A hollow 16 mm spline shaft slides through a 17 mm bore in a robot's telescopic drive, and its upper end needs a removable stop that backs a rubber buffer of 21.5 mm outside diameter. The shaft's end has an M12 x 1 thread, 14 mm deep, and runs between two 12 mm rods whose centres are 38 mm apart; the stop also has to be put in and tightened between them. Normally it carries nothing, but after a crash the platform can drop onto the buffer, which we take as 1 kN, and it must then not pull through the bore even if the rubber gives way. Splashes reach it, and 150 are needed a year.

Between the rods there are 38 − 12 = 26 mm. A 22 mm head passes with 2 mm on either side and backs the whole face of the buffer. The head is 5 mm wider than the 17 mm bore, so it can't pull through.

Flats for a thin spanner wouldn't let the head be tightened in its place: a 19 mm spanner is about 40 mm across its jaws, some 14 mm too wide for the gap, which would leave only (26 − 19) / 2 = 3.5 mm beside each flat. So the head is round, and has a hexagon socket in its top, 8 mm across flats and 4 mm deep, for a bent key whose long arm reaches out between the rods. There the key can swing about 110°, and it needs only 60° to its next grip. Even if only the wall round the socket carried the 1 kN, 87 − 55 = 32 mm² within the undercut's diameter, it would see about 31 MPa, which 6061 bears easily.

The load is small, and weight here moves with the platform, so the piece is turned from 6061. The head is 5 mm thick. Its M12 x 1 stem is 10 mm long and stays clear of the thread's end in the shaft.

A 10.5 mm undercut, 2 mm long, lets the head seat flat on the shaft. The socket ends 1 mm above it, so its whole section carries the load: 1 kN on 87 mm² gives about 12 MPa.

The part in CadQuery (millimetres):

```python
"""Tube head."""

import cadquery as cq

EDGE, LEAD = 0.5, 1  # broken edges, lead-ins
STOP_D = 22
STOP_T = 5
STOP_KEY = (8, 4)  # hexagon socket: across flats, depth
STOP_THREAD = (12, 1, 10)


def tube_head_section():
    size, pitch, length = STOP_THREAD
    thread_r, relief_r, stop_r = size / 2, (size - 1.5 * pitch) / 2, STOP_D / 2
    return (
        cq.Workplane("XZ")
        .polyline([
            (0, -length),
            (thread_r - LEAD, -length),
            (thread_r, -length + LEAD),
            (thread_r, -2 * pitch),
            (relief_r, -2 * pitch),
            (relief_r, 0),
            (stop_r, 0),
            (stop_r, STOP_T - EDGE),
            (stop_r - EDGE, STOP_T),
            (0, STOP_T),
        ])
        .close()
    )


# for a bent key: no spanner fits between the rods
socket = (
    cq.Workplane("XY", origin=(0, 0, STOP_T))
    .polygon(6, STOP_KEY[0], circumscribed=True)
    .extrude(-STOP_KEY[1])
    .rotate((0, 0, 0), (0, 0, 1), 30)  # corners on the X axis
)

head = tube_head_section().revolve(360, (0, 0, 0), (0, 1, 0)).cut(socket)

result = head
```
